Fingers turn this part to set a lead screw slide. Normal torque is 0.21 Nm; someone winding against the full load will reach about 1.25 Nm.

Datum: the end of the screw, distances back along it.
- Screw: 9.95 mm plain steel journal, with a flat 0.5 mm deep over the last 13 mm.
- A counter's hub, turning with the screw, ends 17 mm back. Do not touch it.
- The customer's load passes 16 mm to one side of the axis.
- Forward of the screw's end, up to 25 mm is free.
- A thin aluminium disc, 20.7 × 0.5 mm, is glued on the front to hide the screw's end.

The knob must come off with a hex key for service. Indoor, dusty, handled with dry or oily fingers. 2,000 a year.

The load's path allows a radius of 16 mm. A diameter of 27 mm leaves 2.5 mm to spare and turns 0.21 Nm into about 16 N at the fingertips.

The knob is sawn from fluted 6061-T6 bar, turned, reamed and anodised. The 84 straight flutes, 0.35 mm deep, are already on the bar, so the grip costs no operation. Chamfers of 0.6 mm take the sharp ends off them.

It is 17 mm long: 14.5 mm over the screw, which keeps 2.5 mm from the counter's hub, and 2.5 mm beyond the end. The bore is 10 mm. A recess of 21 × 0.5 mm takes the disc flush.

One M4 set screw, 5.5 mm from the back, lands on the flat, 9 mm from the screw's end. By ISO 4026 its tip is 2.5 mm across and bears on the flat up to 1.25 mm off centre, so 1.25 Nm puts about 1,000 N on it. A hex key releases it.

The model, in FreeCAD:

```python
"""Knob. z counts forward from its back face; the screw's end, from which the brief counts back, is at z = 14.5."""

import FreeCAD as App
import Part
from FreeCAD import Vector

SET_D = 4
SCREW_D = 10
KNOB_D = 27
KNOB_L = 17
KNOB_EDGE = 0.6
KNURLS, KNURL_DEPTH = 84, 0.35
KNOB_SET_X = 5.5
CAP_D, CAP_T = 21, 0.5

knob = Part.makeCylinder(KNOB_D / 2, KNOB_L)
knob = knob.makeChamfer(KNOB_EDGE, [e for e in knob.Edges if isinstance(e.Curve, Part.Circle)])

r = KNOB_D / 2
profile = Part.makePolygon([
    Vector(r + KNURL_DEPTH, 0, 0),
    Vector(r, KNURL_DEPTH, 0),
    Vector(r - KNURL_DEPTH, 0, 0),
    Vector(r, -KNURL_DEPTH, 0),
    Vector(r + KNURL_DEPTH, 0, 0),
])
knurl = Part.Face(profile).extrude(Vector(0, 0, KNOB_L))
knurls = [knurl.rotated(Vector(0, 0, 0), Vector(0, 0, 1), i * 360 / KNURLS) for i in range(KNURLS)]
knob = knob.cut(Part.makeCompound(knurls))

knob = knob.cut(Part.makeCylinder(SCREW_D / 2, KNOB_L))
knob = knob.cut(Part.makeCylinder(CAP_D / 2, CAP_T, Vector(0, 0, KNOB_L - CAP_T)))
knob = knob.cut(Part.makeCylinder(SET_D / 2, KNOB_D, Vector(0, 0, KNOB_SET_X), Vector(1, 0, 0)))

result = knob
Part.show(result)
```
